Needed: 40 a year of a bracket for the switch that senses when the end of a lift's rack has gone by.

- It stands on the flat front of the carriage plate, on two M8 threads.
- The rack's teeth run upright past the switch. Measured sideways from the tooth tips, the threads are at 99 and 139, level with the switch.
- Switch: M18 x 1, 65 long, between two nuts 24 across flats. It points at the teeth from 2 mm away, its axis 28 in front of the plate.
- The lift column moves past 40 in front of the plate. Its edge ends 9 beyond the tooth tips, on the switch's side.
- The carriage brakes at up to 7 m/s²; the gap must not drift.

The switch lies parallel to the plate, so it needs a wall standing up from it. A single bend in 3 mm S235 sheet gives wall and foot together.

The wall stands 39 from the tooth tips, 30 beyond the column's edge. It can therefore be 48 high without touching the column, and the nuts get full bearing round an 18.5 hole at 28. The switch reaches 37 in front of the wall and 25 behind it.

The foot is 135 long and 56 wide. Its 9 mm holes lie 60 and 100 from the wall, clear of the switch's rear end. Two screws 40 apart keep the bracket from turning, and the nuts set the 2 mm gap. The part is laser-cut, bent, tumbled and zinc plated.

The model, in CadQuery:

```python
"""Lift switch bracket, drawn lying on its foot: the carriage plate's front is z = 0, the rack runs along y, and its tooth tips are at x = -39."""

import cadquery as cq

CLEAR = {4: 4.5, 5: 5.5, 6: 6.6, 8: 9, 10: 11, 12: 13.5}

THIN_T = 3
SWITCH_HOLE_D = 18.5
LIFT_SWITCH_OUT = 28
LIFT_SWITCH_SCREWS = (60, 100)


# Sheet bent at a right angle, with an inside radius of one thickness
bracket = (
    cq.Workplane("XZ")
    .moveTo(0, 48)
    .lineTo(0, 2 * THIN_T)
    .tangentArcPoint((2 * THIN_T, 0), relative=False)
    .lineTo(135, 0)
    .lineTo(135, THIN_T)
    .lineTo(2 * THIN_T, THIN_T)
    .tangentArcPoint((THIN_T, 2 * THIN_T), relative=False)
    .lineTo(THIN_T, 48)
    .close()
    .extrude(28, both=True)
)

screw_holes = (
    cq.Workplane("XY")
    .pushPoints([(x, 0) for x in LIFT_SWITCH_SCREWS])
    .circle(CLEAR[8] / 2)
    .extrude(THIN_T)
)
switch_hole = (
    cq.Workplane("YZ")
    .center(0, LIFT_SWITCH_OUT)
    .circle(SWITCH_HOLE_D / 2)
    .extrude(THIN_T)
)

result = bracket.cut(screw_holes).cut(switch_hole)
```
